This is the bottom piece of a welded pedestal that holds a 250 kg robot arm on a concrete workshop floor; 150 are needed a year. Four legs of 60 mm square tube stand on it, on the diagonals 250 mm from the centre, turned 45 degrees and leaning 10 degrees inward toward the top. With the arm stretched level, the pedestal is tilted by up to 3.5 kN m in any direction and twisted by 2.5 kN m; a crash into the arm's stops makes that 8.2 or 5.7 kN m for a moment. The floor is wet with coolant.

The piece has to spread a tilting moment over floor anchors and give the legs something stiff to be welded to. A flat plate of S235 does both. It is laser cut from 19.05 mm stock with its holes, needs no bending or machining, and is powder coated after welding.

The plate is 540 × 640 mm, with 20 mm corner radii. Four 22 mm holes for M20 anchors lie on 470 × 570 mm. Across the short pitch, the tilt of a crash puts 8.2 / (2 × 0.47) = 8.7 kN on each of two anchors, before the arm's weight helps. Along a diagonal, one anchor takes up to about 11 kN.

The legs' outer faces end 281 mm from the centre, on the diagonal. From there to the middle of an anchor hole is about 87 mm, so a washer and a socket spanner go on beside the leg and its weld.

The model, in CadQuery:

```python
"""Pedestal base."""

import cadquery as cq

PEDESTAL_PLATE = 19.05
PEDESTAL_BASE = (540, 640)

w, h = PEDESTAL_BASE
plate = (
    cq.Workplane("XY")
    .box(w, h, PEDESTAL_PLATE, centered=(True, True, False))
    .edges("|Z")
    .fillet(20)
)

anchors = (
    cq.Workplane("XY")
    .rarray(w - 70, h - 70, 2, 2)
    .circle(22 / 2)
    .extrude(PEDESTAL_PLATE)
)

result = plate.cut(anchors)
```
